Each roller of a forklift's inner mast runs on a stub welded to the upright's web. Please design the stub; a year's trucks take 160.

From the web's outer face, going outwards:
- The web has a blind locating hole, 20 mm in diameter and 9 mm deep. Its far side is a sliding track and must stay unbroken.
- The roller's inner ring has a 45 mm bore, is 30 mm wide and sits from 6 to 36 mm. Its tread, 72 mm inside and 37 mm wide, starts at 4.5 mm. A DIN 471 circlip holds the ring.
- A bronze pad with a stem 20.07 mm in diameter and 17 mm long presses into the stub's end. Its 3 mm head runs 0.5 mm short of a wall at 48 mm, over 1 to 7 mm of shims.

The roller pushes sideways on the stub with up to 15 kN.

The stub must weld to a structural upright and carry a bearing, so it is turned from S355 bar in one piece.

A 19.9 mm pilot, 8 mm long, finds the blind hole and leaves the web's far side whole. Next comes a 62 mm collar, 6 mm thick, which sets the roller's distance and takes a 4 mm fillet weld. The weld grows to 70 mm, so it stays inside the 72 mm tread.

The journal is 45.015 mm for a light press fit. With 15 kN at the tread's middle, 17 mm from the collar, it bends at 255 N m/8,946 mm³ = 29 MPa. The weld's throat sees 345 N m/8,540 mm³ = 40.4 MPa from bending and 15 kN/551 mm² = 27.2 MPa from shear, together √(40.4² + 27.2²) = 48.7 MPa.

Beyond the circlip groove the stub ends at 40.5 mm, so 4 mm of shims bring the pad to its nominal place. The pad's bore is 18 mm deep, 1 mm more than the stem, and starts well beyond the loaded shoulder.

CAD program (CadQuery, mm):

```python
"""Mast stub."""

import cadquery as cq

JOURNAL_D = 45
ROLLER_AT = 6
ROLLER_W = 30
STUB_END = 40.5
PAD_STEM = 17
STUB_PILOT_D = 20
STUB_PILOT_L = 8


def stub_journal():
    """Corners of a roller's seat, its DIN 471 groove and the bore for a thrust pad."""
    clip, seat, floor = ROLLER_AT + ROLLER_W, (JOURNAL_D + 0.015) / 2, STUB_END - PAD_STEM - 1  # m6
    return [
        (seat, ROLLER_AT),
        (seat, clip),
        (42.5 / 2, clip),
        (42.5 / 2, clip + 1.85),
        (seat, clip + 1.85),
        (seat, STUB_END - 0.8),
        (seat - 0.8, STUB_END),
        (10 + 0.5, STUB_END),
        (10, STUB_END - 0.5),
        (10, floor),
        (0, floor),
    ]


pilot = (STUB_PILOT_D - 0.1) / 2
result = (
    cq.Workplane("XZ")
    .polyline([
        (0, -STUB_PILOT_L),
        (pilot - 1, -STUB_PILOT_L),
        (pilot, -STUB_PILOT_L + 1),
        (pilot, 0),
        (31, 0),
        (31, ROLLER_AT - 0.5),
        (31 - 0.5, ROLLER_AT),
        *stub_journal(),
    ])
    .close()
    .revolve(360, (0, 0, 0), (0, 1, 0))
)
```
